A mecanum wheel of 62 mm rolling radius touches the floor only through this soft layer. Eleven rollers lie at 45 degrees to the wheel's axle, with their middles on a 52.5 mm radius, and the wheel must run smoothly as one takes over from the next. The layer sits on a PP core: a 9 mm root with four 13 mm ribs, between two 13 mm end flanges whose inner faces are 20.5 mm either side of the middle. It has to grip smooth indoor floors under 33 N, take up to 28 N along the core, and not come off. The wheel's drum, at a 38 mm radius, passes behind the rollers. Production is 22,000 a year.

Grip and a lasting hold on the PP core settle the material: a styrenic TPE, which bonds to PP when moulded over it. Overmoulding also fills the grooves between the ribs, so there is no glue and no separate fitting step.

The outside is worked back from the wheel. At the middle the radius is 62 − 52.5 = 9.5 mm. At the ends the roller's axis has moved out to √(52.5² + 14.5²) = 54.5 mm from the axle, so the radius must fall to 7.5 mm. One arc joins the three points. A straight cylinder would stand 2 mm proud at its ends and make the wheel thump.

The tread is 41 mm long and fills the space between the flanges, so each roller reaches almost to where the next begins; the dip between them is about 0.2 mm. The end edges are rounded by 0.8 mm. Behind the roller 43 − 38 = 5 mm stays free to the drum.

The part in build123d (millimetres):

```python
"""Roller tread. The crown keeps the wheel round as one roller takes over from the next."""

from functools import cache
from math import radians, tan
from build123d import *

LEAD_IN = 0.3
DRAFT = 1
WHEEL_R = 62
ROLLER_CIRCLE_R = 52.5
TREAD_L, TREAD_END_D = 41, 15
CORE_L = 44
CORE_FLANGE_D = 13
CORE_D, CORE_BORE, CORE_SEAT_L, CORE_DRAFT = 9, 5, 4.5, 0.5
CORE_RIBS, CORE_RIB_PITCH, CORE_RIB_W, CORE_RIB_DRAFT = 4, 8, 1.6, 3  # they key the tread


def half_section(*points):
    """A profile of (radius, z) points, to revolve about z."""
    with BuildSketch(Plane.XZ) as section:
        with BuildLine():
            Polyline(*points, close=True)
        make_face()
    return section.sketch


def drafted(d, z0, z1, grows=1, draft=DRAFT):
    """A round boss or core, d across at z0, that grows or shrinks by the draft on its way to z1."""
    far = d / 2 + grows * abs(z1 - z0) * tan(radians(draft))
    with BuildPart() as boss:
        revolve(half_section((0, z0), (d / 2, z0), (far, z1), (0, z1)), Axis.Z)
    return boss.part


def rims(part, d, *heights):
    """The circular edges of that diameter at those heights."""
    return [e for e in part.edges().filter_by(GeomType.CIRCLE) if abs(2 * e.radius - d) < 1e-3 and any((e.arc_center - Vector(0, 0, z)).length < 1e-3 for z in heights)]


@cache
def make_roller_core():
    """A ribbed spool; its bore has a seat for a bush at each end, and narrows toward the middle."""
    root, rim = CORE_D / 2, CORE_FLANGE_D / 2
    lean = (rim - root) * tan(radians(CORE_RIB_DRAFT))
    flanks = [(k - (CORE_RIBS - 1) / 2) * CORE_RIB_PITCH + side * CORE_RIB_W / 2 for k in range(CORE_RIBS) for side in (-1, 1)]
    walls = [-TREAD_L / 2, *flanks, TREAD_L / 2]
    grooves = [point for z0, z1 in zip(walls[::2], walls[1::2]) for point in ((rim, z0), (root, z0 + lean), (root, z1 - lean), (rim, z1))]
    with BuildPart() as core:
        revolve(half_section((0, -CORE_L / 2), (rim, -CORE_L / 2), *grooves, (rim, CORE_L / 2), (0, CORE_L / 2)), Axis.Z)
        fillet([e for e in core.edges().filter_by(GeomType.CIRCLE) if abs(e.arc_center.Z) < TREAD_L / 2 - lean / 2], LEAD_IN)
        for end in (-1, 1):
            seat = end * (CORE_L / 2 - CORE_SEAT_L)
            add(drafted(CORE_BORE, seat, end * CORE_L / 2, draft=0), mode=Mode.SUBTRACT)
            add(drafted(CORE_BORE, seat, 0, grows=-1, draft=CORE_DRAFT), mode=Mode.SUBTRACT)
        chamfer(rims(core, CORE_BORE, -CORE_L / 2, CORE_L / 2) + rims(core, CORE_FLANGE_D, -CORE_L / 2, CORE_L / 2), LEAD_IN)
    return core.part


end, half = TREAD_END_D / 2, TREAD_L / 2
with BuildPart() as tread:
    with BuildSketch(Plane.XZ) as section:
        with BuildLine():
            ThreePointArc((end, -half), (WHEEL_R - ROLLER_CIRCLE_R, 0), (end, half))
            Polyline((end, half), (CORE_D / 2, half), (CORE_D / 2, -half), (end, -half))
        make_face()
        fillet(section.vertices().group_by(Axis.X)[-1], 0.8)
    revolve(axis=Axis.Z)
    add(make_roller_core(), mode=Mode.SUBTRACT)

result = tread.part
```
